- Keeps a sliding wing straight on the plate that pulls a cap's strap tight.
- Datum: back face of the 4 mm plate, on the wing's centreline.
- The wing's tongue is 18 mm wide and 4 mm thick. It lies flat on that face and slides 14 mm through the guide.
- Two M4 x 10 button screws come through the plate, 14 mm each side of the centreline.
- A knob's M4 stud clamps the tongue. Its tip may stand a little past the tongue's back, and at full travel it moves in under the guide.
- Load: up to 20 N of strap pull on the wing, as far as 46 mm from the guide.
- Moved by finger, without lubrication.
- Four per press, 600 a year.

A bridge over the tongue is all that is needed, so I start from 10 mm square aluminium bar. It is sawn to 36 mm, slotted and tapped, and needs no coat indoors.

The main slot is 18.5 mm wide and 4.4 mm deep. That gives 0.5 mm of play sideways and 0.4 mm in height: loose enough for a plated tongue, tight enough to keep the wing square. A second slot, 8 mm wide and 5.5 mm deep, lets the stud's tip run in under the bridge, which would otherwise cut the travel short.

At full reach the pull makes 20 x 46 = 920 N mm. Over the guide's 10 mm length that is about 100 N at an edge, little for two M4 screws. With 4 mm of plate to pass, each screw still has 6 mm of thread in the bar.

CAD program (FreeCAD, mm):

```python
"""Wing guide."""

import FreeCAD as App
import Part
from FreeCAD import Vector

SIDES = (1, -1)
TENSION_SCREW = (32.5, 14)
WING_T = 4
TONGUE_W = 18
GUIDE_BAR = 10
TONGUE_SLOT, STUD_SLOT = (TONGUE_W + 0.5, WING_T + 0.4), (8, WING_T + 1.5)


def block(width, height):
    """A block as long as the bar is wide, centred in x and y, with its top at z = 0."""
    return Part.makeBox(GUIDE_BAR, width, height, Vector(-GUIDE_BAR / 2, -width / 2, -height))


guide = block(2 * TENSION_SCREW[1] + 8, GUIDE_BAR)
guide = guide.cut(block(*TONGUE_SLOT))
guide = guide.cut(block(*STUD_SLOT))  # the tip of the knob's stud passes here
for s in SIDES:
    guide = guide.cut(Part.makeCylinder(4 / 2, GUIDE_BAR + 2, Vector(0, s * TENSION_SCREW[1], -GUIDE_BAR - 1)))  # M4

result = guide.removeSplitter()
Part.show(result)
```
